We need the plate that closes the long sloping underside of a welded robot pedestal. The pedestal has two upright side plates, 180 mm apart inside, standing on a foot and carrying a top flange that reaches far out to one side.

Measured from the middle of the foot's underside, the side plates' edge runs from (295, 20) through (311, 143) and (1543, 363) to (1543, 504), out and up in mm. Its two corners are rounded at 130 and 85 mm. The foot's top is at 20, the flange's underside at 504. Stay within that edge and close the gap from foot to flange.

With the robot's arm fully out, this plate carries up to 28 kN of compression along the slope. It works in a moulding hall. 120 a year.

The plate has to follow an edge with two corners from foot to flange, so it is one strip of 8 mm S235, laser-cut and bent twice, then welded between the side plates and painted with the frame. One strip avoids a cross joint in the compression path.

It is 180 mm wide and fills the gap between the side plates. Under 28 kN it sees 28,000 / (180 x 8) = 19 MPa.

It lies 12 mm inside the side plates' edge all the way. That leaves a ledge for a fillet weld from outside, where the torch reaches. The bends are concentric with the plates' corners, with inside radii of 142 and 65 mm, so the ledge keeps its width round them; both are gentle for 8 mm plate.

The lower leg leans by about 7 degrees. Its end is cut square, so one corner stands on the foot and the other is about 1 mm clear.

CAD program (CadQuery, mm):

```python
"""Long web."""

import math
import cadquery as cq

Z = cq.Vector(0, 0, 1)
SOLE = (600, 320, 20)
PEDESTAL_W, SIDE_T, WEB_T, WEB_INSET = 200, 10, 8, 12
FLANGE_Z = (504, 516)
FRONT_EDGE = [(295, SOLE[2]), (311, 143, 130), (1543, 363, 85), (1543, FLANGE_Z[0])]


def outline(plane, corners):
    """A polygon; a third number rounds that corner."""
    sketch = cq.Workplane(plane).moveTo(*corners[0])
    for a, b, c in zip(corners, corners[1:], [*corners[2:], corners[0]]):
        if len(b) == 2:
            sketch = sketch.lineTo(*b)
            continue
        corner, radius = cq.Vector(*b[:2]), b[2]
        back = (cq.Vector(*a[:2]) - corner).normalized()
        on = (cq.Vector(*c[:2]) - corner).normalized()
        half = back.getAngle(on) / 2
        start = corner + back * (radius / math.tan(half))
        middle = corner + (back + on).normalized() * (radius / math.sin(half) - radius)
        end = corner + on * (radius / math.tan(half))
        sketch = sketch.lineTo(start.x, start.y).threePointArc((middle.x, middle.y), (end.x, end.y))
    return sketch.close()


def beside(path, by):
    """A path moved to its left, with its corner radii made concentric."""
    ways = [(cq.Vector(*b[:2]) - cq.Vector(*a[:2])).normalized() for a, b in zip(path, path[1:])]
    moved = []
    for point, before, after in zip(path, [ways[0], *ways], [*ways, ways[-1]]):
        at = cq.Vector(*point[:2]) + Z.cross(before + after) * (by / (1 + before.dot(after)))
        moved.append((at.x, at.y, point[2] - math.copysign(by, before.cross(after).z)) if len(point) > 2 else (at.x, at.y))
    return moved


def folded(path, thickness):
    """The section of a bent sheet that lies to the left of a path."""
    return [*path, *beside(path, thickness)[::-1]]


def web(edge):
    """A strip that follows an edge of the side plates, set back from it, with its lowest corner on the foot."""
    path = beside(edge, WEB_INSET)
    way = (cq.Vector(*path[1][:2]) - cq.Vector(*path[0])).normalized()
    low = min(path[0][1], beside(path, WEB_T)[0][1])
    foot = cq.Vector(*path[0]) + way * ((SOLE[2] - low) / way.y)
    path[0] = (foot.x, foot.y)
    return folded(path, WEB_T)


result = outline("XZ", web(FRONT_EDGE)).extrude(PEDESTAL_W / 2 - SIDE_T, both=True)
```
